Design a cover for the electronics on the drone's upper deck, against drips and spilt petrol. Datum: the deck's top at the aircraft's middle, x forward. Under it are a board from x -102 to -18 and a flight controller on its tray from 8 to 90, both within y ±28 and up to 36 mm high, leads that loop to 37 mm, and deck slots between x -119 and 111. Fuel tanks stand at y ±42, and leads run along their inner sides. On the deck at y ±36 stand the canopy's 6 mm posts, at x -89, and 5.7 mm screw heads, at x -44.5, 0, 44.5 and 89. In front, the battery's socket reaches back to x 122. Two posts, 32 mm tall with M3 threads in their tops, stand at x -8, y ±27. Thin leads come in along the deck: two from behind at y -18 and -14.5, one from each side at x 6, one from the right at x 114. It comes off for service. 50 a year.

Everything beneath stays under 37 mm, so I set the roof's underside at 40 and the top at 41. The box runs from x -123 to 119 and y ±32.5, which covers the slots and leaves 9.5 mm to each tank for the leads there. It passes the canopy's posts by 0.5 mm and the battery's socket by 3 mm, so it can't grow toward either.

It carries no load, so walls and roof are 1 mm of PA12, printed from powder: light, petrol-proof, and without a tool for 50 a year. A vacuum-formed lid would need its screw pockets added.

Those pockets are 9.6 mm bosses that hang from the roof down to the posts and run into the side walls, which stiffens the long sides. Each screw head sits in a 7 mm well on a 2 mm floor, so the posts take the clamping and the thin roof none. The gaps for leads are 6 mm high and open at the bottom. Once its sealant is cut, the hood therefore lifts straight off, with every lead left in place.

That sealant is a petrol-proof one that cures to a soft rubber. The rim is set down in a bead of it, more of it fills the gaps round the leads, and a smear lies under both screw heads. Set down dry, the hood would shed drips but not keep out petrol that runs along the deck: it would creep under the rim and run in through the four gaps, one 7 mm wide and three 3.6 mm, to the slots and the live boards below. The sealant has to cure before the engine is fuelled, and it is renewed each time the hood comes off.

The model, in build123d:

```python
"""Hood. Covers engine board, flight controller and the upper plate's slots.

Its rim is set in petrol-proof sealant, which also fills the gaps round the leads and lies under the screw heads."""

from build123d import *

ARM_Z = 262
PLATE = 2
ROOT_H = 16
LOWER_Z, UPPER_Z = ARM_Z - ROOT_H - PLATE, ARM_Z + ROOT_H
LOWER_TOP = LOWER_Z + PLATE
UPPER_TOP = UPPER_Z + PLATE
CLEAR = {2.5: 2.9, 3: 3.4, 4: 4.5, 5: 5.5, 6: 6.6}
SPACER_L = UPPER_Z - LOWER_TOP


def both(*points):
    """Each point and its twin on the other side of the aircraft."""
    return [(x, side * y) for x, y in points for side in (1, -1)]


GUARD_Y = 32.5
GUARD_T = 1.6
HOOD_X = (-123, 119)
HOOD_T = 1
HOOD_TOP = 321
HOOD_POSTS = both((-8, 27))
HOOD_Z = 284
GNSS_LANES = (-18, -14.5)
LEVEL_LANE = 6
DATA_LANE = 114


def spot(place, x=0, y=0, z=0):
    """A point given in a place's own axes, in the aircraft's."""
    return tuple((place * Pos(x, y, z)).position)


def way(place, x=0, y=0, z=0):
    return tuple(round(a - b, 6) for a, b in zip(spot(place, x, y, z), spot(place)))


ON = (Align.CENTER, Align.CENTER, Align.MIN)


def outline(points, plane=Plane.XY):
    """A polygon of (x, y) or (x, y, corner radius)."""
    with BuildSketch(plane) as sketch:
        Polygon(*[p[:2] for p in points], align=None)
        for p in points:
            if len(p) > 2 and p[2]:
                fillet(sketch.vertices().sort_by_distance((p[0], p[1], 0))[0], p[2])
    return sketch.sketch


def rod(d, z0, z1, at=((0, 0),), place=Location(), mode=Mode.ADD):
    with Locations([place * Pos(x, y, min(z0, z1)) for x, y in at]):
        Cylinder(d / 2, abs(z1 - z0), align=ON, mode=mode)


def drill(d, z0, z1, at=((0, 0),), place=Location()):
    rod(d, z0, z1, at, place, Mode.SUBTRACT)


def block(x0, x1, y0, y1, z0, z1, radius=0, place=Location(), mode=Mode.ADD):
    points = [(x0, y0, radius), (x1, y0, radius), (x1, y1, radius), (x0, y1, radius)]
    extrude(outline(points, Plane(place * Pos(0, 0, z0))), z1 - z0, dir=way(place, z=1), mode=mode)


def guard(ends, height, thick=GUARD_T, roof=0):
    with BuildPart() as wall:
        block(*ends, -GUARD_Y, GUARD_Y, 0, height, 3)
        block(ends[0] + thick, ends[1] - thick, thick - GUARD_Y, GUARD_Y - thick, 0, height - roof, 3 - thick, mode=Mode.SUBTRACT)
    return wall.part


def notch(x, y0, y1, z0, z1):
    """A gap in an end wall. Those for leads are shut round them with sealant."""
    block(x - 2 * GUARD_T, x + 2 * GUARD_T, y0, y1, z0, z1, mode=Mode.SUBTRACT)


HOOD_FLOOR = 2

high, lane, shell = HOOD_TOP - UPPER_TOP, HOOD_Z + 2 - UPPER_TOP, guard(HOOD_X, HOOD_TOP - UPPER_TOP, HOOD_T, HOOD_T)
with BuildPart() as hood:
    add(shell)
    rod(9.6, SPACER_L, high, HOOD_POSTS)
    drill(7, SPACER_L + HOOD_FLOOR, high, HOOD_POSTS)
    drill(CLEAR[3], SPACER_L, high, HOOD_POSTS)
    notch(HOOD_X[0], GNSS_LANES[0] - 2, GNSS_LANES[1] + 1.5, 0, lane)
    for x, y in [*both((LEVEL_LANE, GUARD_Y)), (DATA_LANE, -GUARD_Y)]:
        block(x - 1.8, x + 1.8, y - 2 * HOOD_T, y + 2 * HOOD_T, 0, lane, mode=Mode.SUBTRACT)

result = hood.part
```
